Please design the pin for a lid hinge on a laboratory centrifuge.

Two painted steel leaves meet on it. Their rolled knuckles have a 10 mm bore. The fixed leaf has two knuckles whose outer faces are 60 mm apart; the lid's knuckle, 28 mm wide, turns between them. The lid swings through 70° many times a day, and gas springs load each hinge with about 300 N.

The pin is pushed in from one side, must not wander out at either end, and should come out again for repair. Stop tails on the lid begin 34 mm either side of the middle, 5 mm from the axis, so anything wider than the pin has to stay inside them. Once the hinge is pinned, the lid's leaf is welded to the lid's 3 mm steel plate. With the lid shut, the plate's underside is 2 mm above the axis and its rear edge 1.5 mm behind it; a notch clears the hinge to 37 mm either side of the middle. Spilt water and 70% ethanol reach it. We use 6,000 a year.

Strength is easily met: 150 N on each side, acting about 15 mm from the lid knuckle's centre of pressure, bends a pin of this size to only 26 MPa. What matters is that it turns freely, does not rust and stays put. Stainless 304 serves for that, turned from bar on an automatic lathe, a quick job at 6,000 a year. There is no head to form, and the clips need square grooves 0.85 mm deep, which are best cut.

The diameter is 9.7 mm, which leaves 0.3 mm in the 10 mm bores.

Both ends carry the same groove, 8 mm in diameter and 1.05 mm wide, for a standard DIN 6799 clip. Without a head, the pin goes in from either side before the leaf is welded to the lid. To take it out, both clips must be pulled, as a clip is 16 mm across and can't pass the stop tails. The grooves begin 30.2 mm from the middle, 0.2 mm beyond the knuckles, so the clips do not pinch the leaves. Overall length is 66.4 mm, which keeps pin and clips between the stop tails. A 0.5 mm chamfer at each end leads the pin in.

With a notch of 37 mm either side, the pin can't come out for repair: after 3.8 mm either way its end meets the lid's plate. The plate's designer is therefore asked to lengthen the notch at each hinge toward the middle of the lid, from 37 to 100 mm from the hinge's middle, at the same depth. The pin needs 96.4 mm there to leave the knuckles, with the lid's cover unscrewed first.

The model, in OpenSCAD:

```openscad
// Hinge pin.

$fn = 96;

KNUCKLE_D = 10;
HINGE_W = 60;

// The end of a pin that is centred on its grip, with the groove for a DIN 6799 clip.
function grooved_end(d, grip, groove_d, groove_w) =
    let (r = d / 2, z = grip / 2 + 0.2)
    [
        [r, z],
        [groove_d / 2, z],
        [groove_d / 2, z + groove_w],
        [r, z + groove_w],
        [r, z + 2.5],
        [r - 0.5, z + 3],
        [0, z + 3]
    ];

hinge_pin_end = grooved_end(KNUCKLE_D - 0.3, HINGE_W, 8, 1.05);

module hinge_pin() {
    rotate_extrude()
        polygon(concat(
            [for (i = [len(hinge_pin_end) - 1 : -1 : 0])
                [hinge_pin_end[i][0], -hinge_pin_end[i][1]]],
            hinge_pin_end
        ));
}

hinge_pin();
```
